- Two of these, one on each side of a hub, carry the pivot pin of a sprung drive-wheel rocker under a vehicle. Each vehicle has two such rockers.
- Datum: the pin's axis, horizontal and crosswise. Pin 40 mm, hub 120.5 mm wide over its bush flanges.
- Above: a flat mount plate, underside 67.3 mm over the axis, 170 mm long fore and aft.
- Bolt heads under the mount start 103 mm to each side of the hub's middle.
- The pin's keeper lies on an outer face, above the pin: two M8 screws 28 mm above the axis, 44 mm apart.
- Load: up to 5 kN sideways from tyre grip, at the floor, 125 mm below the axis and 320 mm in front of it; one piece may take the whole push.
- The rocker swings ±3°. Make 160 a year.

Sideways grip decides the thickness, because it bends the plate about its foot. With 15.88 mm of S355 and a foot 108.4 mm long, 5 kN at 67.3 mm gives 74 MPa. The tyre's lever of 320 mm adds about 12 kN fore and aft on each plate, or 25 MPa.

The outline is a 36 mm radius round the pin, which leaves 16 mm of metal outside the hole. Two tangents widen it to the foot, where the weld to the mount needs its length. The pair stands 122 mm apart and leaves the hub 1.5 mm of side play.

The profile is laser-cut. The pin's hole is bored to 39.5 mm with 1 mm lead-ins, and two M8 holes are tapped for the keeper. Both hangers are welded on a mandrel and reamed in line to 40 mm afterwards, since welding moves the bores. All four are the same piece, so the inner ones carry unused threads.

The model, in FreeCAD:

```python
"""Drive hanger. The origin is on the pin's axis, at one face; X points up to the mount, and Z along the pin."""

import math
import FreeCAD as App
import Part
from FreeCAD import Vector

SIDES = (-1, 1)  # the keeper's two holes, one to each side of the middle
LUG_T = 12.7
RAM_LUG_T = 15.88
DECK_EDGE = (50.8, 76.2, 4.8, 7)
LENGTH = 2000
PIVOT_Y = -900
END_PIN = 40
LEAD_IN = 1
SLOT_DEPTH = 6
LUG_R = 36
KEEPER = (25, 70, 14, 44, 8)
DECK_Y = -5
DECK_IN_Y = LENGTH / 2 - DECK_EDGE[0]
LUG_FOOT = DECK_IN_Y - DECK_Y + PIVOT_Y
CASTER_H = 205
WHEEL_D = 250
MOUNT_Z = CASTER_H - LUG_T
HANGER_H = MOUNT_Z - WHEEL_D / 2


def turned(point, degrees):
    a = math.radians(degrees)
    return point[0] * math.cos(a) - point[1] * math.sin(a), point[0] * math.sin(a) + point[1] * math.cos(a)


def holes(points, d, depth):
    return [Part.makeCylinder(d / 2, depth + 2, Vector(x, y, -1)) for x, y in points]


def rims(shape, d):
    return [e for e in shape.Edges if isinstance(e.Curve, Part.Circle) and abs(2 * e.Curve.Radius - d) < 0.01]


def keeper_holes(pin, turn, keeper=KEEPER):
    return [turned((pin / 2 - SLOT_DEPTH + keeper[2], side * keeper[3] / 2), turn) for side in SIDES]


def eye_outline(corners, r):
    """Corners, anticlockwise, closed by two tangents to a round end about the origin."""
    touch = lambda p, way: math.degrees(math.atan2(p[1], p[0]) + way * math.acos(r / math.hypot(*p)))
    start, end = touch(corners[-1], 1), touch(corners[0], -1)
    middle = start + (end - start) % 360 / 2
    points = [Vector(*p, 0) for p in [turned((r, 0), end), *corners, turned((r, 0), start)]]
    arc = Part.Arc(points[-1], Vector(*turned((r, 0), middle), 0), points[0])
    return Part.Face(Part.Wire(Part.makePolygon(points).Edges + [arc.toShape()]))


def eye_plate(corners, r, pin, keeper_turn, thickness):
    """The pin's hole is drawn at its finished size, to which it is reamed in line with its fellows once the lug is welded on; until then it is 0.5 mm smaller."""
    lug = eye_outline(corners, r).extrude(Vector(0, 0, thickness))
    cutters = holes([(0, 0)], pin, thickness) + holes(keeper_holes(pin, keeper_turn), KEEPER[4], thickness)
    for cutter in cutters:
        lug = lug.cut(cutter)
    return lug.makeChamfer(LEAD_IN, rims(lug, pin))


height = HANGER_H
r = LUG_R
thickness = RAM_LUG_T

result = eye_plate([(height - 20, -LUG_FOOT), (height, -LUG_FOOT), (height, LUG_FOOT), (height - 20, LUG_FOOT)], r, END_PIN, 0, thickness)
Part.show(result)
```
